We need a panel that closes an opening in the roof of a small toy drone and continues the roof's surface. It lies in a recess with a flat seat. Take the seat as z = 0 and the middle of the recess's front edge as the origin, with y toward the tail.

The recess is 15.8 mm long, 16.8 wide at the front and 24.8 at the rear, with corners of radius 3.6. The opening in its floor is 12.6 wide and 10 long, centred at y = 7.9, through a ledge 1.2 thick. The roof is straight across and arched lengthwise at radius 720. It stands 1.2 above the seat at the front edge and crests at y = 28.7.

The panel carries no load but a finger's push. It should look like a deliberate insert, and must not sit crooked sideways. We make 100,000 a year.

The top has to follow the roof while the seat is flat, so the panel's thickness varies: 1.2 mm at the front and 1.65 at the rear. That suits an ABS moulding parted at the flat underside, and ABS glues well to the ledge.

An edge meant to touch the recess would show every error of fit. I keep the outline 0.4 mm inside it all round, which leaves an even groove that reads as a line of the design. The corners become 3.2 mm.

With that groove the edge can't locate the panel. Two ribs under it do so instead. They are 1.1 mm thick, 6 long and 1 deep, and stand 0.1 mm inside the opening's sides. They centre the panel sideways and end within the 1.2 mm ledge. Lengthwise they have 2 mm at each end, so the assembler sets the groove there by eye or with a gauge.

CAD program (CadQuery, mm):

```python
"""Roof panel, drawn at its place on the drone: the seat is at z = 49.33, and the recess's front edge at y = -36.7."""

import cadquery as cq

RIB = 1.1
GAP = 0.1
ROOF_Z, ROOF_CREST_Y, ROOF_RADIUS = 51.1, -8, 720
ROOF_STATIONS = [(-82, 15.6, 0.27), (-15, 14.2, 0.33), (52, 12.7, 0.52)]  # y, half width between the facets, fall of the facets
SKIRT_TOP_Z = 52
PANEL = [(8.4, -36.7), (12.4, -20.9)]
PANEL_RADIUS = 3.6
PANEL_T = 1.2
PANEL_GROOVE = 0.4
PANEL_OPENING, PANEL_RIB_L = (0, -28.8, 12.6, 10), 6  # x, y, width and length


def both(points):
    """Points of the left side, and their twins on the right."""
    return [*points, *[(-x, *rest) for x, *rest in reversed(points)]]


def roof_z(y):
    return ROOF_Z - (y - ROOF_CREST_Y) ** 2 / (2 * ROOF_RADIUS)


def under_roof():
    """All that lies under the arched roof and its two facets."""
    sections = []
    for y, half, fall in ROOF_STATIONS:
        top = roof_z(y)
        points = both([(36, y, 20), (36, y, top - fall * (36 - half)), (half, y, top)])
        sections.append(cq.Wire.makePolygon([cq.Vector(*p) for p in points], close=True))
    return cq.Workplane(obj=cq.Solid.makeLoft(sections))


PANEL_SEAT_Z = roof_z(PANEL[0][1]) - PANEL_T


def make_roof_panel():
    """It is glued on its ledge; two ribs centre it in the opening."""
    _, y, width, _ = PANEL_OPENING
    panel = (
        cq.Workplane("XY", origin=(0, 0, PANEL_SEAT_Z))
        .polyline(both(PANEL))
        .close()
        .offset2D(-PANEL_GROOVE, "intersection")
        .extrude(SKIRT_TOP_Z - PANEL_SEAT_Z)
        .edges("|Z")
        .fillet(PANEL_RADIUS - PANEL_GROOVE)
        .intersect(under_roof())
    )
    ribs = (
        cq.Workplane("XY", origin=(0, y, PANEL_SEAT_Z - 1))
        .rarray(width - RIB - 2 * GAP, 1, 2, 1)
        .rect(RIB, PANEL_RIB_L)
        .extrude(1)
    )
    return panel.union(ribs)


result = make_roof_panel()
```
